Half of a toy tyrannosaur's head, 50,000 a year, houses the jaw drive. Measure from the seam and from the jaw's hinge axis. A 3 x 30 mm hinge pin lies across the seam; the jaw's lever takes 7 mm each side of it. From its drawn place the lever swings 22° up to shut and 8° down to open wide, and the head must stop it at both ends. The gear case's output lies 21 mm behind and 21 mm above the hinge, its motor ahead and raised by 30°; the case fills 5 to 20 mm from the seam. A 7 mm jaw spring pushes forward with 5.2 N at 23 mm ahead, 15 mm up. The left half has 5 mm bosses at (63 ahead, 28 up), (50 ahead, 48 up), (32 ahead, 17 up) and (35 behind, 6 down); the first two also clamp 2 mm tabs of snout and crown. Their tops stand 9, 9, 19 and 0.5 mm beyond the seam. The crown's sprung arm, 14 mm wide, comes down 3 to 5 mm behind the hinge and snaps in 53 to 55 mm up. The neck collar, 20 mm across with two flats 14 mm apart, enters 17 mm behind and 21 mm below, leaning 20° forward. The head turns 30° each way; its stop, 20 to 27 mm behind the neck's axis, runs in a notch of the torso. Eye (26 mm, 12 ahead, 39 up) and cheek (25 mm, on the hinge) take lenses. Children drop it and twist it.

Everything inside can be laid in from the seam, so one ABS moulding, 1.8 mm thick and drawn straight off that seam, can be both face and chassis.

Ribs form a cradle for the gear case. They open by 0.6° toward the seam, so the drive drops in and the other half only has to hold it down. The hinge pin runs in a bearing from 7.3 to 15.3 mm, braced by two webs; a step at its end traps the pin without a clip. A cross rib takes the 5.2 N of the spring. The lever passes through a slot in the throat, whose ends stop it shut and wide open. A lip under the roof snaps into the groove of the crown's arm.

Screws enter from this side, down wells that reach across the seam to the bosses, with collars that centre them. At snout and crown the collars are left out, to make room for the tabs. The web under the nape's well is 5 mm wide and centred under it. A 13 mm web that ran into the back wall would leave about 6 mm of solid plastic behind the bore, over three times the wall, and the nape would sink. Below the bore 3.7 mm remain, twice the wall, and 6.4 mm in the first 3 mm from the seam, where the neck's stop lug stands under it, but a sink there faces the torso and stays hidden.

The floor fits the collar's flats, so that the head turns with it. A lug behind the neck runs in the torso and ends the turn. The eye has a low bezel and a 3.2 mm hole for its lamp: in a 3 mm hole the 3 mm lamp would have no play.

The part in build123d (millimetres):

```python
"""Right skull. It faces -y with z up, and the seam is x = 0; the half is built on +x and mirrored to -x at the end.
The brief's hinge axis is JAW, at y = -74, z = 181."""

import math
from functools import cache
from build123d import *

NECK, NECK_TILT = (-57, 160), 20  # middle of the neck seam; the axis leans forward
JAW = (-74, 181)  # the jaw turns about the cheek lenses
NECK_PLANE = Plane((0, *NECK), (1, 0, 0), (0, -math.sin(math.radians(NECK_TILT)), math.cos(math.radians(NECK_TILT))))  # its y points backward
JAW_RANGE = (-22, 8)  # shut to wide open
WALL = 1.8
DRAFT = 1  # degrees
SEAM_DRAFT = 0.03  # least slope of a curved shell at its seam
GAP = 0.4  # between shells that move
NECK_GAP = 1  # between head and torso; the flange of the neck collar keeps it open


def neck_ring(r, high, lean=0):
    """Half a ring round the neck's axis; toward the side it rises by lean."""
    spots = [(0, -1.01 * r), *((r * math.sin(math.radians(a)), -r * math.cos(math.radians(a))) for a in range(30, 180, 30)), (0, 1.01 * r)]
    return [tuple(NECK_PLANE.from_local_coords((x, y, high + lean * x / r))) for x, y in spots]


SKULL = ([
    [(0, -155, 175), (13, -154, 175), (26, -150, 175.5), (39, -127, 175.8), (43, -101, 175.8), (38, -73, 175.8), (31, -46, 175.6), (18, -33, 175.4), (0, -28, 175)],
    [(0, -155, 194), (13, -154, 194), (26, -150, 194), (39, -127, 194), (44, -101, 194), (42, -73, 194), (34, -46, 194), (19, -31, 194), (0, -26, 194)],
    [(0, -154, 212), (12, -153, 212), (25, -149, 212), (37, -126, 212), (42, -101, 212), (41, -74, 212), (32, -49, 212), (18, -35, 212), (0, -30, 212)],
    [(0, -151, 229), (11, -150, 229), (23, -146, 229), (34, -124, 228), (39, -101, 228), (37, -77, 228), (28, -56, 228), (15, -44, 228), (0, -40, 228)],
    [(0, -139, 242), (9, -138, 242), (17, -135, 241.5), (29, -118, 241), (33, -99, 240.5), (31, -80, 240.5), (23, -64, 241), (12, -55, 241.5), (0, -52, 242)],
], (2,), (3,))
THROAT = ([
    neck_ring(30, NECK_GAP, 0.4),
    [(0, -92, 169), (16, -87, 169), (28, -76, 170), (32, -61, 172), (27, -46, 175), (15, -36, 178), (0, -33, 179)],
    [(0, -96, 193), (17, -91, 193), (29, -79, 193), (32, -64, 193), (27, -50, 193), (15, -41, 193), (0, -38, 193)],
], (), ())
LIP = [(-165, 194), (-149, 194), (-143, 183), (-141.5, 183), (-134, 191), (-123, 191), (-114.5, 178), (-113, 178), (-101, 187), (-80, 187), (-80, 160), (-165, 160)]  # two fangs a side
PALATE = [(-170, 199), (-126, 196), (-101, 187), (-80, 187), (-80, 160), (-170, 160)]  # the room under it
EYE, EYE_X = (-86, 220), 33
EYE_SOCKET = ([
    [(EYE_X, -108, 223), (EYE_X, -94, 206.5), (EYE_X, -80, 205.5), (EYE_X, -71, 214), (EYE_X, -71, 226), (EYE_X, -80, 234.5), (EYE_X, -94, 234)],
    [(45, -129, 228), (45, -96, 202), (45, -78, 201.5), (45, -67, 212), (45, -67, 228), (45, -78, 237), (45, -96, 237)],
], (1, 6), ())
CHEEK_X = 44


def solve(rows):
    """The solution of linear equations; each row ends in its right side, a number or a Vector."""
    rows = [list(row) for row in rows]
    for i in range(len(rows)):
        rows[i] = [v * (1 / rows[i][i]) for v in rows[i]]
        rows = [row if k == i else [v - p * row[i] for v, p in zip(row, rows[i])] for k, row in enumerate(rows)]
    return [row[-1] for row in rows]


def handles(points):
    """Bezier handles of the curve that runs through the points."""
    n = len(points) - 1
    return solve([*(math.comb(n, j) * (i / n) ** j * (1 - i / n) ** (n - j) for j in range(n + 1)), p] for i, p in enumerate(points))


def patches(net, columns, rings):
    """The smooth faces between the creases of a net, each with the net's rows and columns that it covers, and its handles."""
    count, half = len(net[0]), abs(net[-1][0].X) + abs(net[-1][-1].X) < 1e-3
    across = sorted({0, *columns, count - half, count})
    along = sorted({0, *rings, len(net) - 1})
    for i0, i1 in zip(along, along[1:]):
        for j0, j1 in zip(across, across[1:]):
            rows, cols = range(i0, i1 + 1), [j % count for j in range(j0, j1 + 1)]
            lines = [handles([net[i][j] for j in cols]) for i in rows]
            for end, near in ((0, 1), (-1, -2)):  # a half form leaves its parting plane with draft
                if half and len(cols) > 2 and cols[end] == end % count:
                    for i, line in zip(rows, lines):
                        inward, reach = (net[i][-1 - end] - line[end]).normalized(), line[near] - line[end]
                        line[near] += inward * max(SEAM_DRAFT * reach.X - reach.dot(inward), 0)
            grid = [handles(line) for line in zip(*lines)]
            yield Face.make_bezier_surface(grid), rows, cols, grid


def sculpt(form, wall=0.0, open_ends=()):
    """The solid of a form, with flat ends."""
    rings, columns, creases = form
    net = [[Vector(p) for p in ring] for ring in rings]
    middles = [sum(ring, Vector()) / len(ring) for ring in net]
    turns = [sum((a.cross(b) for a, b in zip(ring, ring[1:] + ring[:1])), Vector()).normalized() for ring in net]
    way = math.copysign(1, turns[0].dot(middles[1] - middles[0]))
    pushes = {(i, j): [(Vector(1, 0, 0), 0, 1e8)] * (p.X == 0) for i, ring in enumerate(net) for j, p in enumerate(ring)}
    for face, rows, cols, _ in patches(net, columns, creases):
        if any(net[i][j].X for i in rows for j in cols):
            for a, i in enumerate(rows):
                for b, j in enumerate(cols):
                    pushes[i, j].append((face.normal_at(b / (len(cols) - 1), a / (len(rows) - 1)) * way, -wall, 1))
    for end, out in ((0, -way), (-1, way)):
        normal, stays = turns[end] * out, end in open_ends or not any(p.X for p in net[end])
        for j, p in enumerate(net[end]):
            pushes[end % len(net), j].append((normal, (middles[end] - p).dot(normal) - wall * (not stays), 1e8))
    for (i, j), push in pushes.items():
        sums = [[sum(w * tuple(n)[r] * tuple(n)[c] for n, _, w in push) + 0.01 * (r == c) for c in range(3)] + [sum(w * tuple(n)[r] * d for n, d, w in push)] for r in range(3)]
        moved = net[i][j] + Vector(solve(sums))
        net[i][j] = Vector(moved.X * (net[i][j].X != 0), moved.Y, moved.Z)
    faces, rims = [], ([], [])
    for face, rows, cols, grid in patches(net, columns, creases):
        faces.append(face if any(net[i][j].X for i in rows for j in cols) else Face(face.outer_wire()))
        for end, rim in zip((0, -1), rims):
            if end % len(net) in rows:
                rim.append(Edge.make_bezier(*(line[end] for line in grid)))
    return Solid(Shell(faces + [Face(Wire(rim)) for rim in rims])).fix()


def side(x=0.0):
    """The sketch plane across the robot at x: its x is the robot's y, its y the robot's z."""
    return Plane.YZ.offset(x)


def grown(outline, by):
    """A polygon with every side moved outward."""
    points = [Vector(p) for p in outline]
    sides = list(zip(points, points[1:] + points[:1]))
    turn = math.copysign(1, sum(a.cross(b).Z for a, b in sides))
    normals = [(b - a).normalized().cross(Vector(0, 0, turn)) for a, b in sides]
    return [p + (a + b) * (by / (1 + a.dot(b))) for p, a, b in zip(points, normals[-1:] + normals, normals)]


def prism(outline, plane, depth, draft=0.0):
    """A polygon drawn out from a plane (backward if depth is negative); it shrinks by its draft."""
    near = grown(outline, 0)
    far = [p + Vector(0, 0, depth) for p in grown(outline, -abs(depth) * math.tan(math.radians(draft)))]
    sides = [[a, b, d, c] for a, b, c, d in zip(near, near[1:] + near[:1], far, far[1:] + far[:1])]
    return Solid(Shell([Face(Wire.make_polygon([plane.from_local_coords(p) for p in loop])) for loop in (near, far, *sides)])).fix()


def slab(u0, u1, v0, v1, plane, depth, draft=0.0):
    """A rectangle drawn out from a plane."""
    return prism([(u0, v0), (u1, v0), (u1, v1), (u0, v1)], plane, depth, draft)


def block(x0, x1, y0, y1, z0, z1):
    return Solid.make_box(abs(x1 - x0), abs(y1 - y0), abs(z1 - z0), Plane((min(x0, x1), min(y0, y1), min(z0, z1))))


def turned(profile, plane=Plane.XY, at=(0, 0)):
    """A profile of (radius, height) revolved about the plane's normal through at."""
    frame = Plane(plane.from_local_coords(at), plane.x_dir, plane.z_dir)
    face = Face(Wire.make_polygon([frame.from_local_coords((r, 0, h)) for r, h in profile]))
    return Solid.revolve(face, 360, Axis(frame.origin, frame.z_dir))


def post(d, start, end, plane=Plane.XY, at=(0, 0), draft=0.0):
    """A round post or hole, d across at start; toward end it narrows by its draft."""
    return turned([(0, start), (d / 2, start), (d / 2 - abs(end - start) * math.tan(math.radians(draft)), end), (0, end)], plane, at)


def polar(centre, r, angle):
    return centre[0] + r * math.cos(math.radians(angle)), centre[1] + r * math.sin(math.radians(angle))


SCREW_HOLE = 2.9
MODULE = 0.5
PINION_TEETH = 10
WHEEL_TEETH = 40
STAGE = MODULE * (PINION_TEETH + WHEEL_TEETH) / 2  # between two shafts
MOTOR_AT = 3 * STAGE
CASE_R = 12.6
CASE_H = 15
CASE_EAR = (-15.4, 0)
CASE_SCREWS = (CASE_EAR, (MOTOR_AT + 6.4, 7))


def case_outline(r, start, end, draft=DRAFT):
    """The case's round-ended outline, r at start."""
    far = r - abs(end - start) * math.tan(math.radians(draft))
    return Solid.make_loft([Wire([
        Edge.make_line((0, -q, z), (MOTOR_AT, -q, z)), Edge.make_three_point_arc((MOTOR_AT, -q, z), (MOTOR_AT + q, 0, z), (MOTOR_AT, q, z)),
        Edge.make_line((MOTOR_AT, q, z), (0, q, z)), Edge.make_three_point_arc((0, q, z), (-q, 0, z), (0, -q, z))]) for q, z in ((r, start), (far, end))], ruled=True)


WELL, WELL_WALL, BOSS = 5.6, 1.3, 5
REACH = 7
DRIVE_X = 5  # a gear case that lies across the robot has its motor's seat this far from the parting plane


def well(at, reach, grow=0.0):
    """The bore that the screw's head goes down; grown, the tube round it."""
    return post(WELL + 2 * grow, WALL - reach - grow * WALL / WELL_WALL, 60, side(), at, -0.6)


def well_collar(at, reach):
    """It finds the boss."""
    return turned([(BOSS / 2 + 0.1, -reach), (4, -reach), (3.9, -reach - 1), (BOSS / 2 + 0.3, -reach - 1)], side(), at)


def well_half(skin, room, ribs, screws, lugs=()):
    """A half shell on +x through which the screws go in."""
    tubes = [well(at, reach, WELL_WALL) for at, reach in screws.items()]
    with BuildPart() as half:
        add(skin)
        add(room.cut(*ribs, *tubes), mode=Mode.SUBTRACT)
        add([tube & block(-20, 0, -300, 300, -300, 300) for tube in tubes])
        for at, reach in screws.items():
            if at not in lugs:
                add(well_collar(at, reach))
        add([well(at, reach) for at, reach in screws.items()], mode=Mode.SUBTRACT)
        add([post(SCREW_HOLE, -reach, 3 - reach, side(), at) for at, reach in screws.items()], mode=Mode.SUBTRACT)
    return half.part


def handed(part, flip):
    with BuildPart() as piece:
        add(part)
        if flip:
            mirror(about=Plane.YZ, mode=Mode.REPLACE)
    return piece.part


def rib(a, b, top, thick=1.1, depth=45):
    """A rib from a to b in (y, z) that ends at x = top and thickens toward the wall."""
    a, b = Vector(a), Vector(b)
    across = Vector(0, 0, thick / 2).cross((b - a).normalized())
    return prism([a + across, b + across, b - across, a - across], side(top), depth, -0.6)


def notch(y0, y1, z0, z1, depth):
    """An opening in a half shell's rim, depth into it."""
    return slab(y0, y1, z0, z1, side(depth), -depth - 1, -DRAFT)


def along_case(at, tilt, u, v):
    """(y, z) of a point of a gear case that lies across the robot, its output at at and its motor ahead, raised by tilt."""
    c, s = math.cos(math.radians(tilt)), math.sin(math.radians(tilt))
    return at[0] - u * c + v * s, at[1] + u * s + v * c


def case_plane(at, tilt, way=1):
    """Where such a gear case lies, its lid toward x times way."""
    y, z = along_case((0, 0), tilt, 1, 0)
    return Plane((way * DRIVE_X, *at), (0, y, z), (way, 0, 0))


def cradle(at, tilt):
    """Ribs that take the lid of such a gear case."""
    spot, top = lambda u, v: along_case(at, tilt, u, v), DRIVE_X + CASE_H - 4
    ribs = [rib(spot(u, -15.5), spot(u, 15.5), top) for u in (8, 30)] + [rib(spot(-14.5, -6), spot(MOTOR_AT + 14.5, -6), top)]
    pocket = case_plane(at, tilt) * case_outline(CASE_R + 0.05, CASE_H + 0.03, 0, -0.6)
    heads = [case_plane(at, tilt) * post(6.4, CASE_H + 2.2, 0, at=screw, draft=-DRAFT) for screw in (*CASE_SCREWS, (CASE_SCREWS[1][0], -CASE_SCREWS[1][1]))]
    return [r.cut(pocket, *heads) for r in ribs]


CHEEK_LENS = 25
EYE_LENS = 26
SEAT = 3  # depth of a lens's seat


def ring(at, base, face, x, inset):
    """The raised ring round a lens, its face at x."""
    return turned([(0, 0), (base / 2 + 0.7 - inset, 0), (base / 2 - inset, x - 3 - inset / 2), (face / 2 - inset / 2, x - inset), (0, x - inset)], side(), at)


def seat(at, lens, x, inset):
    """The recess for a lens."""
    recess = post(lens + 0.25 + 2 * inset, x - SEAT - inset, 60, side(), at, -1.5)
    if inset:
        return recess
    spokes = [Pos(0, *at) * Rot(angle, 0, 0) * block(x - SEAT - 1, x - SEAT + 0.8, 0, lens / 2 - 3, -0.6, 0.6) for angle in (90, 210, 330)]  # a hub and spokes show through the lens
    return recess.cut(*spokes, post(lens / 3.5, 0, x - SEAT + 1.2, side(), at))


SNOUT_SCREW, CROWN_SCREW, NAPE_SCREW = (-137, 209), (-124, 229), (-38.9, 174.6)
SKULL_SCREWS = {SNOUT_SCREW: REACH, CROWN_SCREW: REACH, (-106, 198): 19, NAPE_SCREW: 0.5}
SKULL_LUGS = (SNOUT_SCREW, CROWN_SCREW)
SKULL_RIVETS = [(32.6, -54, 212), (29.4, -47, 210), (33.3, -51, 205)]  # centres of the domes
CROWN_ARM, ARM_GROOVE = (7, -71.2, -68.9, 230), (0.8, 234.2, 236.4)  # half width, front, back and tip; depth, bottom and top
SNOUT_SIDE = [(24.5, 180), (23.5, 212), (21.5, 228.5), (16.5, 239.3), (-1, 239.7)]  # (x, z) of the snout's edge: its creases are seams
SNOUT_BACK = [(-147.5, 180), (-146.5, 212), (-143.5, 228), (-134, 239), (-133, 250), (-170, 250), (-170, 180)]
JAW_DRIVE, JAW_TILT = (-53, 202), 30  # the gear case's output, and how far its motor is raised
JAW_PIN, JAW_BORE = (3, 30), 3.15
LEVER_W = 7
LEVER_PLAY = 0.3
FOOT_Z = 147.2
LEVER_BELLY, LEVER_TOP = [(-103, FOOT_Z), (-75, 164)], [(-81.5, 168.5), (-98, 157.9)]  # they meet the ends of the throat's slot, and stop the jaw
JAW_SPRING = dict(wire=0.6, outer=7, active_coils=14, free_length=31.5, fitted_length=19, ends="closed")
JAW_SPRING_AT = (JAW[0] - 4, JAW[1] + 15)  # its moving end; the head's seat for it lies a fitted length ahead
COLLAR_D = 20
COLLAR_FLATS = 14
NECK_LUG = (3, 20, 27)  # half width, and from where to where behind the neck's axis: it runs in a notch of the torso and ends the swing


def lip_cut(outline=LIP):
    return prism(outline, side(45), -46, 0.8)


def mouth(inset):
    """The room behind the lip, under the palate."""
    return sculpt(SKULL, inset) & prism([(y, z - 0.9) for y, z in (*PALATE[:2], (-102, 187.4), (-102, 160), PALATE[-1])], side(45), -46, -0.6)


@cache
def skull_body(inset=0.0):
    """The left half of the head, solid."""
    with BuildPart() as skull:
        add(sculpt(SKULL, inset))
        add(lip_cut(grown(PALATE if inset else LIP, inset)), mode=Mode.SUBTRACT)
        if not inset:
            add(mouth(WALL), mode=Mode.SUBTRACT)
        add([sculpt(THROAT, inset), ring(JAW, 35, 30.5, CHEEK_X, inset)])
        add([sculpt(EYE_SOCKET, -inset), seat(JAW, CHEEK_LENS, CHEEK_X, inset)], mode=Mode.SUBTRACT)
        if not inset:
            add(NECK_PLANE * slab(*NECK_LUG[1:], 0.1 - WALL, NECK_GAP + 0.6, side(), NECK_LUG[0], DRAFT))
            add(turned([(EYE_LENS / 2 + 0.1, EYE_X - 0.5), (EYE_LENS / 2 + 1.3, EYE_X - 0.5), (EYE_LENS / 2 + 1.1, EYE_X + 1.4), (EYE_LENS / 2 + 0.15, EYE_X + 1.4)], side(), EYE))  # bezel
            add([Pos(at) * Solid.make_sphere(2.5) for at in SKULL_RIVETS])
    return skull.part


def snout_room(play=0.0):
    edge = [(x - play, z - play) for x, z in SNOUT_SIDE]
    return prism([*edge, (-1, 180)], Plane.XZ.offset(120), 60) & prism(grown(SNOUT_BACK, -play), side(26), -28, -DRAFT)


def skull_notches():
    """Openings in the rim: for the snout, the jaw's lever, the crown's arm and the neck collar."""
    swung = lambda line, angle: [Vector(JAW) + (Vector(p) - Vector(JAW)).rotate(Axis.Z, angle) for p in line]
    (low, high), (near, far) = swung(LEVER_BELLY, JAW_RANGE[1]), swung(LEVER_TOP, JAW_RANGE[0])
    slot = [(near + far * 2) / 3, near, (low + high * 2) / 3, (low * 3 + high) / 4, (-98, 150)]
    wide, front, back, _ = CROWN_ARM
    return [snout_room(), prism(slot, side(LEVER_W + GAP), -LEVER_W - 2, -0.6), notch(front - 0.8, back + 0.3, 239, 244, wide + 0.5),
            NECK_PLANE * notch(-COLLAR_FLATS / 2 - 0.05, COLLAR_FLATS / 2 + 0.05, -1, NECK_GAP + 3, COLLAR_D / 2 + 0.2)]


def skull_ribs():
    """What both halves carry: the bearing of the jaw's pin with its webs, the seat of its spring, and the lip that holds the crown's arm."""
    y, z = JAW_SPRING_AT[0] - JAW_SPRING["fitted_length"], JAW_SPRING_AT[1]
    start, end, r = LEVER_W + LEVER_PLAY, JAW_PIN[1] / 2 + 0.3, JAW_BORE / 2
    bearing = turned([(r + 0.3, start), (3, start), (3.4, 45), (0.95, 45), (1.25, end), (r - 0.04, end), (r + 0.04, start + 0.3)], side(), JAW)
    webs = [rib(polar(JAW, 2.4, turn), polar(JAW, reach, turn), start + 0.5) for turn, reach in ((180, 22), (270, 26))]
    back, (deep, low, high) = CROWN_ARM[2], ARM_GROOVE
    hook = [(0.1 - deep, low + 0.1), (3.6, low + 0.1), (3.6, 243), (2, 243), (2, high - 0.3), (0.1, high - 0.3), (0.1 - deep, low + 1.1)]
    lip = prism([(back + u, v) for u, v in hook], side(-1), 36, -0.55)
    return [bearing, lip, *webs, rib((y - 0.7, 186), (y - 0.7, z + 4.7), -1, 1.4), *(rib((y - 0.5, z + up), (y + 1.4, z + up), top) for up, top in ((-4.2, -1), (0, 3.7), (4.2, -1)))]


def neck_web(screw, start, end, top, thick, shift=0.0):
    """A rib along the neck's axis that ties a screw's well to the floor of the head."""
    y = NECK_PLANE.to_local_coords(Vector(0, *screw)).Y + shift
    return NECK_PLANE * rib((y, start), (y, end), top, thick)


def skull_half(half, notches):
    with BuildPart() as skull:
        add(half)
        add([*notches, post(3.2, EYE_X - 4, EYE_X + 1, side(), EYE)], mode=Mode.SUBTRACT)  # the eye's 3 mm lamp is glued in
    return skull.part


ribs = cradle(JAW_DRIVE, JAW_TILT) + [neck_web(NAPE_SCREW, 2, 8.1, -1, 5)]  # clear of the back wall, or the nape would sink

result = handed(skull_half(well_half(skull_body(), skull_body(WALL), skull_ribs() + ribs, SKULL_SCREWS, SKULL_LUGS), skull_notches()), True)
```
